Four cables leave a coolant-wet bed through its floor and go down into a control housing. Coolant must never follow them. The part guards that hole.

- Bed floor: steel, 2 mm thick, with a 32 mm hole.
- The hole takes a slit rubber grommet for a 32 mm bore, whose length can be chosen.
- Drain: a 16 mm bore in the bed's end wall, reaching from 1 to 17 mm above the floor.
- The nearest upright wall stands 38 mm from the hole's centre.
- No load but the grommet's squeeze. Water-based coolant, fine chips.
- The joint to the floor must be tight for good.
- 120 a year.

The drain sets the height. Its bore can run full to 17 mm above the floor, so the collar is 18 mm high: coolant reaches the top of the drain before it reaches the cables.

The bore is 32 mm, in line with the hole, so one grommet 20 mm long grips floor and collar together. A wall of 3 mm makes it 38 mm outside, which leaves 19 mm to the neighbouring wall for the torch.

That is a plain ring, so it is sawn from round S235 tube and welded tight to the floor all round, then coated with the bed. A pressed lip in the floor would need a tool, and 18 mm is a deep draw for 2 mm sheet. The margin over the drain is only 1 mm, so the drain has to be kept clear of chips.

The model, in build123d:

```python
"""Cable collar. Lifts the cables' way into the housing above the drain."""

from functools import cache
from build123d import *

GROMMET_HOLE = 32
COLLAR_H = 18
COLLAR_WALL = 3
STAND = (Align.CENTER, Align.CENTER, Align.MIN)


def rod(d, z0, z1, mode=Mode.ADD):
    with Locations((0, 0, z0)):
        Cylinder(d / 2, z1 - z0, align=STAND, mode=mode)


@cache
def make_ring(inside, outside, length):
    """A plain ring that stands on z = 0, here the top of the bed's floor."""
    with BuildPart() as sleeve:
        rod(outside, 0, length)
        rod(inside, 0, length, Mode.SUBTRACT)
    return sleeve.part


result = make_ring(GROMMET_HOLE, GROMMET_HOLE + 2 * COLLAR_WALL, COLLAR_H)
```
